This piece is the face that a floor robot backs against its dock, with up to 43 N; heights are above the floor, plan sizes from the robot's centre. It fills a shell opening 100.4 mm wide at height 22 and 99.2 mm at 79, flush with a skin of radius 175 mm that leans in 0.6 degrees, and stands on a floor with its top at 25.8 mm and two 3.2 mm holes 163 mm back, 16 mm to each side, while a shell rib backs its top edge from inside above 75 mm. It carries two 18 x 9 x 0.8 mm contacts at height 42, facing 10 degrees to either side of straight back, with leads behind them, an ABS refill valve with an 8 mm neck at height 40 in the middle, and a 93 x 15 mm window bonded inside at height 66; 300,000 are needed a year.

The face carries four bonded fittings, one with an ABS body, so I mould it in ABS, which takes a solvent bond to the valve. The wall is 3.2 mm thick at the foot and 2 mm at the top, because its inner face leans outward to release the core.

A 2 mm foot, 41 mm wide, rests on the floor. Two 6 mm bosses on it take tapping screws from below.

The window's opening is 89 x 11 mm, which leaves a 2 mm lap for the bond. Beside it only about 10 mm of wall width remains, 2.3 mm thick. With 43 N at contact height, and the wall held at foot and rib, that section sees about 16 MPa, which ABS carries.

The contacts lie in recesses 0.9 mm deep. They face 10 degrees off the rear, so their sides taper by 11 degrees and one slide, drawn straight back, clears both.

CAD program (CadQuery, mm):

```python
"""Rear bracket."""

import math
import cadquery as cq

SIDES = (1, -1)  # left, right
DRAFT = 0.6
SLOPE = math.tan(math.radians(DRAFT))


def both(*points):
    """Each point, then its twin on the right."""
    return [(x, s * y) for x, y in points for s in SIDES]


R = 175
WALL = 2
SKIRT = 22
FLOOR_TOP = 25.8
DECK = 79
BRACKET_HALF = 50
BRACKET_SCREWS = both((-163, 16))
PILOT = 2.3
CONTACT_ANGLE, CONTACT_Z, CONTACT_SIZE, REFILL_Z, REAR_WINDOW_Z = 10, 42, (18, 9, 0.8), 40, 66


def socket(d, mouth, end, at, slope=0):
    """A round hole with a lead-in at its mouth."""
    lead = math.copysign(0.3, end - mouth)
    return (
        cq.Workplane("XZ", origin=(*at, 0))
        .polyline([(0, mouth), (d / 2 + 0.3, mouth), (d / 2, mouth + lead), (d / 2 - slope * abs(end - mouth), end), (0, end)])
        .close()
        .revolve(360, (0, 0, 0), (0, 1, 0))
    )


def skin_r(z, inset=0):
    return R - inset - SLOPE * (z - SKIRT)


def bracket_outline():
    low, high = (BRACKET_HALF - SLOPE * (z - SKIRT) for z in (SKIRT, DECK))
    return [(-low, SKIRT), (low, SKIRT), (high, DECK - 0.2), (-high, DECK - 0.2)]


def bracket_holes():
    """For the window, the refill valve and the contacts' leads."""
    lead_y = R * math.sin(math.radians(CONTACT_ANGLE))
    rear = cq.Workplane("YZ", origin=(-180, 0, 0))
    window = rear.center(0, REAR_WINDOW_Z).slot2D(78 + 11, 11).extrude(14)
    valve = rear.center(0, REFILL_Z).circle(8.1 / 2).extrude(14)
    leads = rear.pushPoints([(s * lead_y, CONTACT_Z) for s in SIDES]).circle(3 / 2).extrude(14)
    return window, valve, leads


# The wall thins toward its top
bracket = (
    cq.Workplane("XZ")
    .polyline([
        (R - 2.5, SKIRT),
        (R, SKIRT),
        (skin_r(DECK), DECK),
        (171.8 + SLOPE * (DECK - FLOOR_TOP), DECK),
        (171.8, FLOOR_TOP),
        (R - 2.6, FLOOR_TOP),
    ])
    .close()
    .revolve(360, (0, 0, 0), (0, 1, 0))
    .intersect(cq.Workplane("YZ", origin=(-180, 0, 0)).polyline(bracket_outline()).close().extrude(60))
)

# Foot with its screw bosses
foot = (
    cq.Workplane("XY", origin=(0, 0, FLOOR_TOP))
    .center((-180 - 159.5) / 2, 0)
    .rect(180 - 159.5, 41)
    .extrude(WALL)
    .edges("|Z and >X")
    .fillet(3)
    .intersect(cq.Workplane("XY", origin=(0, 0, FLOOR_TOP)).circle(344.2 / 2).extrude(WALL))
)
bracket = bracket.union(foot)
for at in BRACKET_SCREWS:
    boss = cq.Workplane("XY", origin=(*at, FLOOR_TOP + WALL)).circle(6 / 2).extrude(8 - WALL, taper=DRAFT)
    bracket = bracket.union(boss)
for at in BRACKET_SCREWS:
    bracket = bracket.cut(socket(PILOT, FLOOR_TOP + 8, FLOOR_TOP, at, slope=SLOPE))

for hole in bracket_holes():
    bracket = bracket.cut(hole)

# Recesses for the contacts, narrowing inward
contact = cq.Sketch().rect(CONTACT_SIZE[0] + 0.6, CONTACT_SIZE[1] + 0.6).vertices().fillet(3.3)
for s in SIDES:
    angle = math.radians(180 + s * CONTACT_ANGLE)
    x, y = math.cos(angle), math.sin(angle)
    r = skin_r(CONTACT_Z, -0.1)
    inward = cq.Plane(origin=(r * x, r * y, CONTACT_Z), xDir=(-y, x, 0), normal=(-x, -y, 0))
    bracket = bracket.cut(cq.Workplane(inward).placeSketch(contact).extrude(1, taper=11))

result = bracket
```
